Job: take a 150 mA trigger pulse from a control tab to the bond wire of a thyristor's gate, on the ceramic of a power module. Origin at the ceramic's centre, dimensions in mm.

- Wire, 0.4 thick: bond centre at (16.4, 6.1), foot 1 long in x.
- Tab foot, soldered: x 28.3 to 31.1, y 4.7 to 6.9, with 0.3 of copper round it.
- Anode copper at full mains voltage ends at x = 14.3: keep 0.9 away.
- The same thyristor's cathode track runs alongside up to y = 5.0, as far as x = 27.2: keep 0.5 away.
- Ceramic edges at x = 32.7 and y = 8.7: leave 0.9 bare.
- Conductor tops are level, 0.3 above the ceramic.
- Yearly need: 200,000.

With so little current the track could be a hair line, but there is nothing else to put in this strip of ceramic. It therefore takes the full 2.3 mm between the cathode track's gap and the bare edge, y = 5.5 to 7.8. That gives the wire bond its land without a separate widening, with 0.4 mm of copper beside the wire on the tighter side.

It starts at x = 15.2, exactly 0.9 mm from the anode copper. At the far end, past the cathode track, it drops to y = 4.4 and forms a 3.4 mm square pad for the tab's foot.

Oxygen-free copper foil of 0.3 mm suits direct bonding to the ceramic and matches the level of the other conductors. The simple L outline is blanked, with 0.2 mm corner radii.

The part in FreeCAD (millimetres):

```python
"""Short gate track."""

import FreeCAD as App
import Part
from FreeCAD import Vector
from math import radians, tan

DRAFT, PLAY = 0.5, 0.2
BODY_L = 69.2
RIM_Z, RIM_T = 24, 0.9
SKIRT_Z = 0.2
LEAN = (RIM_Z - SKIRT_Z) * tan(radians(DRAFT))
RIM_X = BODY_L / 2 - LEAN
COVER_END = 26.2
LIP_X = RIM_X - RIM_T - PLAY
CERAMIC_W = 17.4
FOIL_T = 0.3
FOIL_R = 0.2
GAP, LAND = 0.9, 0.3  # bare ceramic round each island, and copper round what is soldered on
TRACK_GAP = 0.5
BOND_LAND = 1.8
FOIL_Y = CERAMIC_W / 2 - GAP
CHIP = 12
CHIP_X = (-18, 8)
SENSE_AT = 2.6
CHIP_Y = FOIL_Y - LAND - CHIP / 2
BEND_R = 0.8
TAB_W = 2.8
TAB_T = 0.8
TAB_X = (COVER_END + LIP_X) / 2  # middle of the tab's foot
GATE_TAB_Y = 6.9
TAB_HEEL = 3.4
SEAT = CHIP / 2 + LAND
TRACK_FROM = CHIP_X[1] + SEAT + GAP
SENSE_Y = (CHIP_Y + SENSE_AT - BOND_LAND / 2, CHIP_Y + SENSE_AT + BOND_LAND / 2)
GATE_PAD = (TAB_X - TAB_W / 2 - LAND, TAB_X + TAB_W / 2 + LAND)
PAD_L = TAB_HEEL - BEND_R - TAB_T / 2 + LAND
SHORT_GATE_TRACK = [(TRACK_FROM, GATE_PAD[1], SENSE_Y[1] + TRACK_GAP, FOIL_Y), (*GATE_PAD, GATE_TAB_Y - PAD_L, FOIL_Y)]


def patch(x0, x1, y0, y1, z=0):
    """A level rectangle, by its edges."""
    return Part.makePlane(x1 - x0, y1 - y0, Vector(x0, y0, z))


track, pad = [patch(*edges).extrude(Vector(0, 0, FOIL_T)) for edges in SHORT_GATE_TRACK]
copper = track.fuse(pad).removeSplitter()
corners = [e for e in copper.Edges if abs(e.CenterOfMass.z - FOIL_T / 2) < 1e-4]

result = copper.makeFillet(FOIL_R, corners)
Part.show(result)
```
